Customers change our underwater vehicle from sea to fresh water by taking steel plates out of its belly. Please design the hatch that carries those plates and closes the hull flush.

The opening is in a flooded shell of 62 mm outer radius. It is 114 mm long and 32 wide, with 6.5 mm corners, and has a flat seat 57.5 mm below the hull's axis: a ledge 11 mm long at each end, with the full width open between them. Measure from the opening's aft end. M3 inserts for countersunk screws are at 6 and 108. The six plates are 70 x 28 x 3 mm, 0.27 kg together, centred at 47, and lie on the hatch's inner face. Two M4 countersunk screws hold them, at 27 and 67. Water behind the hatch must drain when the vehicle is lifted out.

There is no pressure across it, only the plates' weight and knocks on the bank. We need 50 a year.

With no pressure to hold, this is a cover with a small load, and its shape comes from the hull. I print it in PA12 powder and paint it: tough against knocks, and the curved face costs no extra set-up.

The inner face is flat, so it sits on the seat and the plates lie flat on it. The outer face follows the 62 mm hull radius. That makes it 4.5 mm thick in the middle and about 2.5 at the long edges. The outline is 0.3 mm smaller than the opening all round, for paint and print scatter.

All four screws lie on the thick centre line. Their countersinks start 0.2 mm below the hull's surface, so no head stands proud, and about 2 mm of nylon remains under the M4 heads. A 6 mm hole at 92, beyond the plates, lets the water out.

The model, in FreeCAD:

```python
"""Trim hatch. X runs forward and Z up; the origin lies on the hull's axis, 21 mm aft of the opening's aft end."""

import FreeCAD as App
import Part
from FreeCAD import Vector

HULL_R = 62
SHELL_X = 459
NOSE_X = 923
SHELL_L = NOSE_X - SHELL_X
DRAIN_D = 6
HATCH_SPAN = (21, 135)
HATCH_W = 32
HATCH_CORNER = 6.5
HATCH_SEAT = 57.5
HATCH_PLAY = 0.3
HATCH_SCREWS, HATCH_DRAIN = [HATCH_SPAN[0] + 6, HATCH_SPAN[1] - 6], 113
PLATE_AT = 68
PLATE_BOLTS = (-20, 20)


def radial(x, r, clock=0):
    """A place on the hull whose z points outward."""
    turn = App.Placement(Vector(0, 0, 0), App.Rotation(Vector(1, 0, 0), clock))
    return turn * App.Placement(Vector(x, 0, r), App.Rotation())


def hatch_outline(ends, sides):
    """The hatch's opening on its seat, facing down, less a margin at its ends and sides."""
    r = HATCH_CORNER - sides
    x = (HATCH_SPAN[1] - HATCH_SPAN[0]) / 2 - ends - r
    y = HATCH_W / 2 - sides - r
    corners = [(x, y, 0), (-x, y, 90), (-x, -y, 180), (x, -y, 270)]
    arcs = [Part.makeCircle(r, Vector(cx, cy, 0), Vector(0, 0, 1), a, a + 90) for cx, cy, a in corners]
    edges = []
    for i, arc in enumerate(arcs):
        edges += [Part.makeLine(arcs[i - 1].Vertexes[-1].Point, arc.Vertexes[0].Point), arc]
    face = Part.Face(Part.Wire(edges))
    return face.transformed(radial(sum(HATCH_SPAN) / 2, HATCH_SEAT, 180).toMatrix())


def countersink(radius, head_radius, depth):
    """A 90 degree countersunk hole down from the origin, with room for the head above it."""
    down = Vector(0, 0, -1)
    hole = Part.makeCylinder(radius, depth, Vector(0, 0, 0), down)
    cone = Part.makeCone(head_radius, 0, head_radius, Vector(0, 0, 0), down)
    return hole.multiFuse([cone, Part.makeCylinder(head_radius, depth)])


SUNK_HEADS, SUNK = {2.5: (5.6, 1.5), 3: (6.72, 2), 4: (8.96, 2.5)}, 0.2  # ISO 10642: head and key; how far it lies under a curved face

hatch = hatch_outline(HATCH_PLAY, HATCH_PLAY).extrude(Vector(0, 0, -HULL_R))
hatch = hatch.common(Part.makeCylinder(HULL_R, SHELL_L, Vector(0, 0, 0), Vector(1, 0, 0)))
for d, places in ((3, HATCH_SCREWS), (4, [PLATE_AT + x for x in PLATE_BOLTS])):
    screw = countersink(d / 2 + 0.25, SUNK_HEADS[d][0] / 2, HULL_R - HATCH_SEAT)
    for x in places:
        hatch = hatch.cut(screw.transformed(radial(x, HULL_R - SUNK, 180).toMatrix()))
hatch = hatch.cut(Part.makeCylinder(DRAIN_D / 2, HULL_R, Vector(HATCH_DRAIN, 0, -HULL_R - 5)))

result = hatch.removeSplitter()
Part.show(result)
```
